We need the motor shaft for a hip drive. It turns a strain-wave gear at up to 3,000 rpm and 2.6 N m. Measure from the gear-side face of the rear bearing, positive toward the gear.

- Rear bearing 6805 (25 × 37 × 7): -7 to 0. It fixes the shaft endwise.
- Brake disc and rotor, both bored 28.06, to be bonded on: 3 to 5 and 5 to 20.
- Wave washer for a 25 mm shaft, 200 N at 1.5 thick: 22 to 23.5.
- Front bearing 6805: 23.5 to 30.5. The washer must be able to push its inner ring along the shaft.
- Wave generator, bore 22: 31 to 42.
- Encoder ring, bore 25.06, resting on the shaft's rear end at -9.3.

A slowly turning tube, 15 mm in diameter, passes through the middle. At peak torque the gear draws the shaft forward with up to 144 N. Ten a year.

Torque hardly matters here: the thinnest section, 22 mm outside and 16 inside, sees 1.7 MPa at 2.6 N m. The seats decide the shape. I use 42CrMo4, because the front bearing has to slide on the shaft and steel on steel stands that.

The 16 mm bore leaves 0.5 mm round the tube. The middle is one plain cylinder of 28.0 mm, 22 long, so rotor and brake disc share a seat with a thin gap for the adhesive. Its two ends are the shoulders for the rear bearing and the washer.

The rear journal is 25.01 mm, a press fit. The front one is 24.97, so the ring slides and the washer's 200 N holds the shaft back against the gear's 144. The nose is 22.02, a light press for the wave generator, and small enough for the front bearing to pass over.

It is turned from bar. For the second end, a collet grips the finished middle, which keeps both ends true to each other.

The model, in build123d:

```python
"""Hip roll rotor shaft. z = 0 is the gear's output face and z points toward the gear; the brief's datum, the rear bearing's gear-side face, lies at z = -76.5."""

from math import cos, radians, sin
from types import SimpleNamespace as Sizes
from build123d import *

def circle_of(count, d, first=0):
    return [(d / 2 * cos(radians(first + 360 * k / count)), d / 2 * sin(radians(first + 360 * k / count))) for k in range(count)]


SLIP = 0.03
LIGHT_PRESS = 0.02
BEARINGS = {"6803": (17, 26, 5), "6804": (20, 32, 7), "6805": (25, 37, 7), "6903": (17, 30, 7)}
WAVE_T = 1.5
END_FLOAT = 0.5


def rotary_sizes(**given):
    g = Sizes(**given)
    g.spigot, g.face = g.out + 1, -g.gear - g.web
    g.floor = g.face - 3.5
    g.disc = g.floor - g.stack - 1
    g.shield = g.disc - 8.5
    g.tail = g.shield - 1.5
    g.back = g.tail - 3
    g.board = g.back - 3.8
    g.front = -g.gear - WAVE_T - BEARINGS[g.bearing][2]  # the shaft's shoulder under the wave washer
    g.end = g.back - 13
    g.ring_holes, g.out_holes, g.cover_holes = circle_of(6, g.ring_pcd), circle_of(6, g.out_pcd, 30), circle_of(3, g.ring_pcd, 90)
    g.ring_dowels, g.out_dowels = circle_of(2, g.ring_pcd, 30), circle_of(2, g.out_pcd)
    g.lead_r, g.groove = g.stator / 2 + 2, g.disc + 2
    g.ring_seat = -3.5 - g.ring_m
    return g


ROLL = rotary_sizes(name="Hip roll", size="25 high-torque", d=107, gear=46, web=6, out=72, ring_pcd=96, ring_m=5, ring_screw=55, out_pcd=46, out_m=5, bearing="6805", stator=85, air=55, stack=15,
                    nose=22, room=87, stub=False, ring_pin=4, out_pin=6, rated=87, peak=180, grams=(700, 500, 140, 340, 130, 190))
SHAFT_BORE = 16
CODE_T = 1.2
CODE_GAP = 1.3


def spun(profile):
    """The solid of a profile (r, z) or (r, z, chamfer) about the z axis."""
    points = []
    for before, (r, z, *edge), after in zip(profile[-1:] + profile[:-1], profile, profile[1:] + profile[:1]):
        here = Vector(r, 0, z)
        points += [here + (Vector(p[0], 0, p[1]) - here).normalized() * edge[0] for p in (before, after)] if edge else [here]
    return Solid.revolve(Face(Wire.make_polygon(points)), 360, Axis.Z)


def lathe(profile, mode=Mode.ADD, at=Location()):
    add(at * spun(profile), mode=mode)


g = ROLL

journal, slide, bore = (BEARINGS[g.bearing][0] + 0.01) / 2, (BEARINGS[g.bearing][0] - SLIP) / 2, SHAFT_BORE / 2
nose, front, rear, end = (g.nose + LIGHT_PRESS) / 2, g.front, g.back + 8, g.board + CODE_GAP + CODE_T
with BuildPart() as part:
    lathe([(bore, 11.5 - g.gear), (nose, 11.5 - g.gear, 0.3), (nose, END_FLOAT - g.gear), (slide, END_FLOAT - g.gear, 0.3), (slide, front), (journal + 1.495, front, 0.3), (journal + 1.495, rear, 0.3),
           (journal, rear), (journal, end, 0.3), (bore, end)])

result = part.part
```
